The vent plug of a lead-acid cell is unscrewed by hand for topping up; between times gas leaves through it and acid droplets drain back. This is its body. Heights are from the face that lands on the lid's neck. The neck is 37.5 mm across, threaded M24 x 3 to 13 mm below the face, with a recess 33.5 mm wide for a gasket of 24 x 30 mm, which the face must also press. Inside go two stacked baffles, 25.7 mm across and 14.2 mm high together, then a porous disc 30 mm across and 7 mm thick, sealed round its rim. A permanently joined ABS cap, 37.5 mm outside and 33.5 mm inside, reaches from 10.5 to 27 mm, with its ceiling at 25 mm; a ring in it holds the disc down at 23.5 mm. The yearly quantity is 20,000.

The body is ABS like the cap, so the two can be welded ultrasonically where its rim meets the cap's ceiling at 25 mm. A flat rim, 1.1 mm wide, would lack the ridge that melts, without which the weld is not dependable. So the rim has one all round its middle, 0.6 mm wide at the foot and 0.3 mm high, standing above the 25 mm. Spread over the rim, its melt is less than 0.1 mm thick, so the cap still settles at its height.

The inside is stepped, widening upward, so one core forms it and every insert drops in from above. A 16 mm throat runs through the thread. A 26 mm chamber takes the baffles with 0.3 mm to spare. At 16.5 mm a ledge 2 mm wide carries the disc in a 30.4 mm socket, which leaves 0.2 mm a side for glue.

The flange is 37.5 mm across, like neck and cap. Solid, it would be a thick lump round the chamber, so a ring groove 6.5 mm deep hollows it from below. The groove lies between the land that presses the gasket and the rim that stops on the neck.

Four ribs in the throat, 2 mm high, let the core turn the moulding out of the mould's thread.

The part in build123d (millimetres):

```python
"""Plug body. Origin on the face that bears on the gasket."""

from math import radians, tan
from build123d import *

DRAFT = 0.5  # on the ribs in the throat
MOULD_DRAFT = 0.75
PLUG_D = 37.5
PLUG_Z = 656
SEAM_Z = 665.5
PLUG_TOP_Z = 683
FILLER_D, FILLER_PITCH, FILLER_L = 24, 3, 14  # thread M24 x 3
PLUG_WALL, CHAMBER_D, PLUG_PLAY, THROAT_D, THREAD_R = 2, 26, 0.3, 16, 0.5
DRIVE_RIBS, DRIVE_RIB_T, DRIVE_RIB_H = 4, 1.6, 2  # in the throat; the core unscrews the body by them
CORING_D, CORING_W, CORING_H = 31, 1.6, 6.5  # a ring groove keeps the body's walls even
BAFFLE_H = 6.5
DOG_H = 1.2
SOCKET_D = 30.4
RIDGE_D, RIDGE_W, RIDGE_H = 31.7, 0.6, 0.3  # round the middle of the rim; it melts as the cap is welded on
BAFFLE_Z = PLUG_Z + PLUG_WALL + DOG_H
ARRESTER_Z = BAFFLE_Z + 2 * BAFFLE_H + PLUG_PLAY
HANGING = (Align.CENTER, Align.CENTER, Align.MAX)


def lean(height, angle=DRAFT):
    return height * tan(radians(angle))


def pad(length, width, z, height, angle=DRAFT):
    """A rectangle at z, narrowing upward or downward."""
    with BuildPart() as block:
        with BuildSketch():
            Rectangle(length, width)
        extrude(amount=abs(height), taper=angle)
    return Location((0, 0, z), (0 if height > 0 else 180, 0, 0)) * block.part


def boss(d, z, height, angle=MOULD_DRAFT):
    """A round of diameter d at z, narrowing upward or downward."""
    return Solid.make_cone(d / 2, d / 2 - lean(abs(height), angle), abs(height), Plane((0, 0, z), z_dir=(0, 0, height)))


seam, ledge, top = SEAM_Z - PLUG_Z, ARRESTER_Z - PLUG_Z, PLUG_TOP_Z - PLUG_WALL - PLUG_Z
rib = pad(2 * DRIVE_RIB_H, DRIVE_RIB_T, -FILLER_L, FILLER_L + PLUG_WALL)
with BuildPart() as body:
    Cylinder(FILLER_D / 2, FILLER_L, align=HANGING)
    chamfer(body.edges().sort_by(Axis.Z)[0], FILLER_PITCH / 2)
    add(boss(PLUG_D, 0, seam))
    fillet(body.edges().filter_by_position(Axis.Z, -THREAD_R, THREAD_R).sort_by(SortBy.LENGTH)[0], THREAD_R)
    add(boss(PLUG_D - 2 * PLUG_WALL - PLUG_PLAY, seam, top - seam))
    with BuildSketch(Plane.XZ):
        with Locations((RIDGE_D / 2, top)):
            Polygon((-RIDGE_W / 2, 0), (RIDGE_W / 2, 0), (0, RIDGE_H), align=None)
    revolve(axis=Axis.Z)
    add(boss(CORING_D + 2 * CORING_W, 0, CORING_H) - boss(CORING_D, 0, CORING_H, -MOULD_DRAFT), mode=Mode.SUBTRACT)
    # The arrester's socket, the baffles' chamber and the throat
    add(boss(SOCKET_D, ledge, top - ledge, -MOULD_DRAFT), mode=Mode.SUBTRACT)
    add(boss(CHAMBER_D, PLUG_WALL, ledge, -MOULD_DRAFT), mode=Mode.SUBTRACT)
    add(boss(THROAT_D, PLUG_WALL, -PLUG_WALL - FILLER_L), mode=Mode.SUBTRACT)
    with PolarLocations(THROAT_D / 2, DRIVE_RIBS):
        add(rib)

result = body.part
```
